The exhaust of our cleaning robot whistles at its side grille. We want something in the last, straight run of the exhaust duct to quieten it.

That run is 50 mm long, 15.2 wide and 21 high inside, and opens at the grille. Its roof is flat over a width of 13.4 between rounded corners. The duct is put in from above, roof up, and can be fitted out on the bench first. The blower's outlet upstream measures 15.4 × 16.4 mm; the duct must not become narrower than that, or suction falls. The blower's fan has nine blades and turns at 18,000 rpm.

The air is filtered, a little warm and always moving. Nothing may come loose and reach the grille. The yearly need is 300,000, one per robot.

The free section sets the height. The blower's outlet has 15.4 × 16.4 = 253 mm². With a tube 13 wide and 4 high on the roof the duct keeps 15.2 × 21 − 13 × 4 = 267 mm², so the outlet stays the narrowest place. A tube 5 high would leave 254, with nothing to spare.

A strip of open foam on the roof, 46 × 13 and 3 thick, would be simpler, but it wouldn't quieten the whistle. The fan's blades sound at 9 × 18,000 / 60 = 2700 Hz, where foam only 3 mm thick takes in little. Even foam that took in all the sound that strikes it would give just 1.05 × 13 × 46 / 280 = 2.2 dB in the 280 mm² that it leaves free, which is barely heard.

So the part is a closed tube a quarter wave deep. A quarter wave is 349 m/s / (4 × 2700 Hz) = 32 mm; the air just outside the mouth swings along and adds about 2 mm, so the tube itself is 30 deep. It is a plastic trough 13 wide and 4 high with 1 mm walls, glued by its open side to the roof, shut at one end and open toward the grille. With its end wall it is 31 long, and it lies at the inner end of the straight run, so that its mouth is 50 − 31 = 19 mm in from the grille: right at the duct's open end the tone has hardly any pressure, and the tube would do little there.

It works only near that one tone. With a mouth of 11 × 3 = 33 mm², a tube that is 2% out of tune takes about 10 × log₁₀(1 + (33 / (2 × 267) × tan 88.2°)²) = 7 dB from the whistle, but one that is 5% out only 2 dB. So its depth is still to be trimmed on a running robot, with a trial tube that starts longer, before the mould is made. Trimming doesn't help if the fan's speed strays, for 5% is only 900 rpm. So the blower's driver must hold the 18,000 rpm to within 2%, or 360 rpm, from a full battery to a flat one; that is still to be checked on the same robot.

The tube's 13 mm lie within the 13.4 flat of the roof, so its rim doesn't ride up on the rounded corners. It is moulded in ABS, like the duct, and is glued to the roof with solvent cement before the duct goes in. The bead runs without a gap along both sides and the end wall, for a leak would spoil the tuning. That is 31 × 13 − 30 × 11 = 73 mm² of bond for a part of 0.65 g.

CAD program (CadQuery, mm):

```python
"""Muffler: a quarter-wave tube. The duct's roof shuts the trough; the grille is toward +x."""

import cadquery as cq

DRAFT = 0.6
ROOF, INNER_END = 3, -25  # level of the duct's roof, and the inner end of its straight run, from the run's middle
WIDTH, HEIGHT, WALL = 13, 4, 1
DEPTH = 30  # a quarter wave at 2700 Hz, less 2 for the air outside the mouth; to be trimmed on a running robot


def prism(x0, x1, width, depth):
    """A rectangle carried down from the roof, narrowing on the way."""
    roof = cq.Plane(origin=(0, 0, ROOF), xDir=(1, 0, 0), normal=(0, 0, -1))
    return (
        cq.Workplane(roof)
        .moveTo((x0 + x1) / 2, 0)
        .rect(x1 - x0, width)
        .extrude(depth, taper=DRAFT)
    )


mouth = INNER_END + WALL + DEPTH
body = prism(INNER_END, mouth, WIDTH, HEIGHT)
trough = prism(INNER_END + WALL, mouth + 1, WIDTH - 2 * WALL, HEIGHT - WALL)  # open at the mouth

result = body.cut(trough)
```
